- Needed: 2,000 a year, to fix a mower's blade to its motor shaft. It runs at 3,500 rpm with 0.33 Nm, 0.7 Nm at peak. The motor's brake draws up to three times the current of that peak, so it stops the blade with up to 2.1 Nm.
- Datum: the blade's underside, on the shaft's axis; plus is up.
- Shaft: 10 mm, from +0.5 mm up to a 12 mm shoulder at +16 mm. It has a flat 4.5 mm from the axis, from +4 to +14 mm, and an M5 thread in its lower end.
- Blade: 2 mm thick, centre hole 16.1 mm, four 5.5 mm holes on a 28 mm circle. Dealers change it from below.
- Above, at +17 mm, a fixed plate has a 25 mm opening with the motor's bearing behind it. Wet clippings must be kept out of there. Four screw heads hang from the plate down to +14.25 mm, and leave a circle of 42.5 mm free between them.
- The blade must run true.

Running true matters most, so bore, spigot and blade seat should be cut in one chucking. That means a turned part, and 6061 aluminium turns well, is light and does not rust.

A spigot of 16 mm, 2 mm long, centres the blade: it has 0.1 mm of play in the 16.1 mm hole, so the blade can sit 0.05 mm off the axis. A spigot of 15.8 mm would be too loose: with 0.3 mm of play, the blade could sit 0.15 mm off. The seat above it is 40 mm across. It leaves 3.5 mm of metal outside the four M5 threads, which run right through the 14 mm body, so a 12 mm screw has 10 mm of its length in the thread. The same rim covers the 25 mm opening with a gap of 1 mm and flings wet grass outward. It clears the screw heads round it by 1.25 mm, so it must not grow.

The hub is 16 mm high. It sits against the shaft's shoulder, and a screw and washer in the shaft's end pull it up, because the shaft stops 0.5 mm short. An M5 set screw at +9 mm bears on the flat. At 0.7 Nm it sees 0.7 / 0.0045 = 156 N, and at the brake's 2.1 Nm 2.1 / 0.0045 = 467 N.

The part in build123d (millimetres):

```python
"""Blade hub."""

import math
from build123d import *

BLADE_T = 2
BLADE_CIRCLE = 28
BOSS_D, BOSS_TOP, BOSS_SPIGOT_D, SET_SCREW_Z = 40, 16, 16, 9
SPINDLE_D = 10
UP = (Align.CENTER, Align.CENTER, Align.MIN)


def polar(radius, angle):
    return radius * math.cos(math.radians(angle)), radius * math.sin(math.radians(angle))


def hole_circle(diameter, count=4, start=45):
    return [polar(diameter / 2, start + 360 * k / count) for k in range(count)]


def outline(corners, grow=0):
    """A polygon of corners (u, v) or (u, v, radius)."""
    clockwise = sum(a[0] * b[1] - b[0] * a[1] for a, b in zip(corners, [*corners[1:], corners[0]])) < 0
    with BuildSketch(mode=Mode.PRIVATE) as sketch:
        Polygon(*[corner[:2] for corner in (corners[::-1] if clockwise else corners)], align=None)
        for u, v, *radius in corners:
            if radius:
                fillet(sketch.vertices().sort_by_distance((u, v))[0], radius[0])
        if grow:
            offset(amount=grow)
    return sketch.face()


def turn(corners, mode=Mode.ADD):
    """Revolves a half section of corners (r, z) about z."""
    revolve(Plane.XZ * outline(corners), Axis.Z, mode=mode)


def rounds(points, d, z0, z1, mode=Mode.ADD):
    with Locations(*[(x, y, min(z0, z1)) for x, y in points]):
        Cylinder(d / 2, abs(z1 - z0), align=UP, mode=mode)


def holes(points, d, z0, z1):
    rounds(points, d, z0, z1, Mode.SUBTRACT)


BLADE_SCREWS = hole_circle(BLADE_CIRCLE)
BLADE_HUB = [(SPINDLE_D / 2, 0), (BOSS_SPIGOT_D / 2 - 0.3, 0), (BOSS_SPIGOT_D / 2, 0.3), (BOSS_SPIGOT_D / 2, BLADE_T), (BOSS_D / 2, BLADE_T), (BOSS_D / 2, BOSS_TOP - 0.5), (BOSS_D / 2 - 0.5, BOSS_TOP), (SPINDLE_D / 2 + 0.3, BOSS_TOP), (SPINDLE_D / 2, BOSS_TOP - 0.3)]

with BuildPart() as hub:
    turn(BLADE_HUB)
    holes(BLADE_SCREWS, 5, BLADE_T, BOSS_TOP)
    with BuildSketch(Plane.YZ):
        with Locations((0, SET_SCREW_Z)):
            Circle(5 / 2)
    extrude(amount=BOSS_D / 2, mode=Mode.SUBTRACT)

result = hub.part
```
